- Carries the gearmotor that drives a comparator's lift screw by toothed belt, and lets the belt be tensioned.
- Motor: upright, shaft down, Ø36. It has a spigot Ø22 × 2 and four M3 threads on Ø28. The shaft reaches 22 below the mounting face.
- Belt: runs level to the lift screw, 96 away. Its middle lies 2.5 below the top of the base plate. The motor's pulley reaches 6 below the belt's middle and must sit wholly on the shaft.
- Supports: four, centred on the motor, 36 apart along the belt and 108 across it. Their tops are 8 above the base plate. Each lets an M4 screw through to a thread in the base plate.
- Setting: 2 each way along the belt.
- Load: peak torque 1.73 N m on a pitch radius of 9.55 mm, or 181 N of belt pull.
- Room: 46 from the motor's axis toward the lift screw, 125 to each side.
- Inside a closed cabinet; 200 a year.

A flat plate is enough here, because the supports already give the height. It is 60 × 126 mm, of 4 mm S235, laser-cut and zinc-plated.

- **Thickness:** the shaft has 22 mm to get through plate, supports and base to the pulley's far end: 22 − 4 − 8 − 2.5 − 6 = 1.5 mm to spare. A 6 mm plate would leave the pulley partly off the shaft.
- **Slots:** four, 9 × 4.5 mm, along the belt. M4 screws can shift 2.5 mm each way in them, so the whole plate slides to tension the belt.
- **Motor seat:** a Ø22.2 hole centres the spigot, and four Ø3.4 holes take the motor's screws from below. Only 14 − 11.1 − 1.7 = 1.2 mm of steel stays between them and the large hole. That is too little for the shop's laser, so the screw holes are drilled.

CAD program (build123d, mm):

```python
"""Motor plate, from the motor's axis at its mounting face, 12 above the base plate: z runs down, and x away from the lift screw."""

from build123d import *

X, Y, Z = Vector(1, 0, 0), Vector(0, 1, 0), Vector(0, 0, 1)
CUT = Mode.SUBTRACT


def seat(point, way, across=None):
    """A place whose z points along way: out of the work, for a screw."""
    return Location(Plane(point, x_dir=across or (Y if abs(way.X) > 0.99 else X), z_dir=way))


def seats(way, xs, ys, zs):
    return [seat((x, y, z), way) for x in xs for y in ys for z in zs]


def circle(radius, angles, z, way=Z):
    return [Rot(0, 0, angle) * seat((radius, 0, z), way) for angle in angles]


def within(datum, places):
    return [datum * place for place in places]


def raised(places, height):
    return [place * Pos(0, 0, height) for place in places]


def both(half, middle=0):
    return (middle - half, middle + half)


CLEAR = {3: 3.4, 4: 4.5, 5: 5.5, 6: 6.6, 8: 9, 10: 11}
SPACER = 8
BASE_Z = (40, 48)
DECK = BASE_Z[1]
LIFT_MOTOR_X = 56
LIFT_MOTOR = seat((LIFT_MOTOR_X, 0, DECK + SPACER + 4), -Z)
MOTOR_HOLES = circle(14, (45, 135, 225, 315), 0)
MOTOR_PLATE_SCREWS = seats(Z, both(18, LIFT_MOTOR_X), both(54), [DECK + SPACER + 4])


def outline(points):
    """A sketch through corners (u, v), or (u, v, radius) where they are rounded."""
    if sum(a[0] * b[1] - b[0] * a[1] for a, b in zip(points, points[1:] + points[:1])) < 0:
        points = points[::-1]
    with BuildSketch() as sketch:
        Polygon(*[p[:2] for p in points], align=None)
        for u, v, radius in (p for p in points if len(p) == 3):
            fillet(sketch.vertices().sort_by_distance((u, v, 0))[0], radius)
    return sketch.sketch


def rectangle(us, vs, radius=0):
    return [(u, v, radius)[:3 if radius else 2] for u, v in ((us[0], vs[0]), (us[1], vs[0]), (us[1], vs[1]), (us[0], vs[1]))]


def prism(axis, points, span, mode=Mode.ADD, at=Location()):
    """An outline extruded over span along X (points are y, z), Y (x, z) or Z (x, y)."""
    plane, way = {"X": (Plane.YZ, X), "Y": (Plane.XZ, Y), "Z": (Plane.XY, Z)}[axis]
    face = at * Pos(way * span[0]) * Location(plane) * outline(points)
    run = (at * Pos(way * span[1])).position - (at * Pos(way * span[0])).position
    extrude(face, run.length, dir=run.normalized(), mode=mode)


def rod(d, span, places=(Location(),), mode=Mode.ADD):
    with Locations(*raised(places, sum(span) / 2)):
        Cylinder(d / 2, abs(span[1] - span[0]), mode=mode)


def bore(d, span, places=(Location(),)):
    rod(d, span, places, CUT)


def slot(places, length, width, span, mode=CUT):
    with BuildSketch() as sketch:
        SlotOverall(length, width)
    extrude([place * sketch.face() for place in raised(places, span[0])], span[1] - span[0], mode=mode)


def motor_seat(place, depth):
    bore(22.2, (0, depth), [place])
    bore(CLEAR[3], (0, depth), within(place, MOTOR_HOLES))


with BuildPart() as part:
    prism("Z", rectangle(both(30), both(63), 5), (0, 4))
    motor_seat(Location(), 4)
    slot(within(LIFT_MOTOR.inverse(), MOTOR_PLATE_SCREWS), 9, CLEAR[4], (-4, 0))

result = part.part
```
